- Guides the hardened index pin that sets the angle of an indexing head, seats its spring and ends its stroke.
- Datum: the inside of the housing sleeve's rear wall, on the pin's axis, measuring forward.
- Sleeve: 8.2 mm bore, open at 17.5 mm; a 4.5 mm hole in the rear wall.
- Pin, seated: a 6.495 mm body from 13 to 17.5 mm and a 4.8 mm shoulder facing rearward at 7 mm. A 3.98 mm stem runs out rearward.
- Motion: the pin is pulled back by hand and must stop after 4.5 mm.
- Spring: 6.2 mm outside, behind the pin's body; 10.5 mm long and 6.8 N seated, 13.5 N pulled.
- Accuracy: the pin may stray 0.01 mm at most where it enters the index plate, 21 mm from the datum. A clamp carries the cut.
- 100 a year. Grease at assembly; chips and cutting oil nearby.

Pin lean turns directly into angle error, so both guides are in one piece and far apart. The 6.5 mm front bore and the 4 mm rear bore are reamed in one chucking, which keeps them in line. With 0.0025 mm of play a side at the front and 0.01 mm at the rear, the pin can stray 0.0025 + 0.0125 x 3.8 / 17.2 = 0.005 mm at the plate. At the loose limits of H6 bores and an h5 pin it would be 0.016 mm, which is 0.006 mm too much. Even a full 6.5 and 4 mm pin to h5 could stray 0.0075 + 0.014 x 3.8 / 17.2 = 0.0106 mm. So the pin's designer is asked to have each pin's body ground 0.004 to 0.009 mm under the measured front bore of its own bush, and the two are kept as a pair. The most it can stray is then 0.0045 + 0.021 x 3.8 / 17.2 = 0.009 mm.

The 2.5 mm rear wall seats the spring and meets the pin's shoulder after 7 - 2.5 = 4.5 mm.

The outside is 8.15 mm, which leaves 0.025 mm a side for retaining compound. A press fit would squeeze the 0.8 mm wall and spoil the reamed bore. The sleeve's rear wall, not the bond, takes the pull.

It is turned from phosphor bronze, which runs well against a hardened pin.

The model, in FreeCAD:

```python
"""Guide bush."""

import FreeCAD as App
import Part
from FreeCAD import Vector

EDGE = 0.3  # edge break
BOND_GAP = 0.05  # for retaining compound
BRACKET_T = 4
SLEEVE_L = 14.5
SLEEVE_BORE = 8.2
FLOOR_T = 1
GUIDE_BORE, TAIL_BORE, TAIL_BORE_L = 6.5, 4, 2.5  # both guides of the pin are in one bush; the pin's body is ground 0.004 to 0.009 under the measured front bore
GUIDE_L = BRACKET_T + SLEEVE_L - FLOOR_T


def turned(outline):
    """An outline of (radius, z), closed to the axis and revolved."""
    points = [(0, outline[0][1]), *outline, (0, outline[-1][1])]
    wire = Part.makePolygon([Vector(r, 0, z) for r, z in points + points[:1]])
    return Part.Face(wire).revolve(Vector(0, 0, 0), Vector(0, 0, 1), 360)


def land(d, start, end, first=EDGE, last=EDGE):
    """Outline of one diameter, with a chamfer at its first and last edge."""
    r = d / 2
    return [(r - first, start), (r, start + first), (r, end - last), (r - last, end)]


GUIDE_OUTLINE = land(SLEEVE_BORE - BOND_GAP, 0, GUIDE_L, EDGE, 0.1)
outline = GUIDE_OUTLINE
d = GUIDE_BORE
depth = GUIDE_L - TAIL_BORE_L
hole = TAIL_BORE

cup = turned(outline)
cup = cup.cut(Part.makeCylinder(hole / 2, GUIDE_L))
cup = cup.cut(Part.makeCylinder(d / 2, depth, Vector(0, 0, GUIDE_L - depth)))
rims = [e for e in cup.Edges if e.BoundBox.ZMin > GUIDE_L - 0.01]
cup = cup.makeChamfer(EDGE, [min(rims, key=lambda e: e.Length)])

result = cup
Part.show(result)
```
